Under each leg of a draining table, a plate joins the leg to a levelling unit; 600 are needed a year. About the leg's axis, the leg is 40 mm square, with 40 mm wide rails leaving two adjoining sides 35 mm above the plate; the unit below has an 84 x 100 mm top with M8 threads at 60 x 75 mm, and a closed sleeve of 22 mm diameter passes up into the leg. The bolts have 13 mm heads and 16 mm washers and are tightened from above, and dragging the loaded table puts 34 N·m into the joint, in a room that is hosed every day.

The plate is 304, 4 mm thick, laser cut. In the worse direction, 34 N·m across bolts 75 mm apart pulls one pair with about 450 N, 17.5 mm from the leg's face. The 90 mm wide section there sees 33 MPa.

Its flat part is 90 x 108 mm and covers the levelling unit by 3 to 4 mm all round. The four holes are 9 mm, clearance for M8. The washers stay about 13 mm clear of the leg, which leaves room for the weld bead. A socket of up to 20 mm outside passes the rails.

The 22.3 mm centre hole takes the sleeve. Until that is welded in, it is also where argon enters the leg.

One end carries a toe, 98 mm wide with rounded corners, turned up 15° on the brake. The bolt holes end 12 mm from its bend, so they stay round.

The model, in OpenSCAD:

```openscad
// Foot plate.

$fn = 96;

PLATE_W = 90;
PLATE_L = 108;
PLATE_R = 5;
PLATE_T = 4;
TOE_W = 98;
TOE_L = 16;
TOE_R = 8;
TOE_ANGLE = 15;
TOE_BEND_R = 5;
TOE_FLARE = 6;  // length over which the toe widens
BOLT_X = 60;  // a 13 mm socket passes the lower rails
BOLT_Y = 75;
BOLT_HOLE = 9;  // M8 clearance, ISO 273
CUP_D = 22;
CUP_HOLE = CUP_D + 0.3;  // in the foot plate; argon is fed through it until the sleeve (stem cup) is welded in

eps = 0.01;
bend_z = PLATE_T + TOE_BEND_R;

function arc(center, r, from, to, steps) =
    [for (i = [0:steps]) let (a = from + (to - from) * i / steps) center + r * [cos(a), sin(a)]];

// The toe in its own plane: its root on the x axis, its tip toward -y.
module toe_outline() {
    flare_angle = atan((TOE_W - PLATE_W) / 2 / TOE_FLARE);
    flare_y = -TOE_FLARE - PLATE_R * tan(flare_angle / 2);
    half = concat(
        [[0, 0], [PLATE_W / 2, 0]],
        arc([TOE_W / 2 - PLATE_R, flare_y], PLATE_R, flare_angle, 0, 12),
        arc([TOE_W / 2 - TOE_R, -TOE_L + TOE_R], TOE_R, 0, -90, 24),
        [[0, -TOE_L]]
    );
    hull() {
        polygon(half);
        mirror([1, 0]) polygon(half);
    }
}

// The flat part of the foot plate, with its bolt holes and the hole for the stem cup.
module plate_outline() {
    difference() {
        hull() {
            translate([-PLATE_W / 2, -PLATE_L / 2]) square([PLATE_W, PLATE_L - PLATE_R]);
            for (side = [-1, 1])
                translate([side * (PLATE_W / 2 - PLATE_R), PLATE_L / 2 - PLATE_R]) circle(r = PLATE_R);
        }
        for (x = [-1, 1], y = [-1, 1])
            translate([x * BOLT_X / 2, y * BOLT_Y / 2]) circle(d = BOLT_HOLE);
        circle(d = CUP_HOLE);
    }
}

// Side view of the bend, its ends run on by eps into the plate and the toe.
module bend_profile() {
    steps = 8;
    run_on = eps * [-cos(TOE_ANGLE), sin(TOE_ANGLE)];
    outer = arc([0, bend_z], bend_z, -90, -90 - TOE_ANGLE, steps);
    inner = arc([0, bend_z], TOE_BEND_R, -90 - TOE_ANGLE, -90, steps);
    polygon(concat(
        [[eps, 0]],
        outer,
        [outer[steps] + run_on, inner[0] + run_on],
        inner,
        [[eps, PLATE_T]]
    ));
}

module base() {
    linear_extrude(PLATE_T) plate_outline();
}

module bend() {
    translate([0, -PLATE_L / 2, 0])
        rotate([90, 0, 90])
            linear_extrude(PLATE_W, center = true) bend_profile();
}

module toe() {
    translate([0, -PLATE_L / 2, bend_z])
        rotate([-TOE_ANGLE, 0, 0])
            translate([0, 0, -bend_z])
                linear_extrude(PLATE_T) toe_outline();
}

union() {
    base();
    bend();
    toe();
}
```
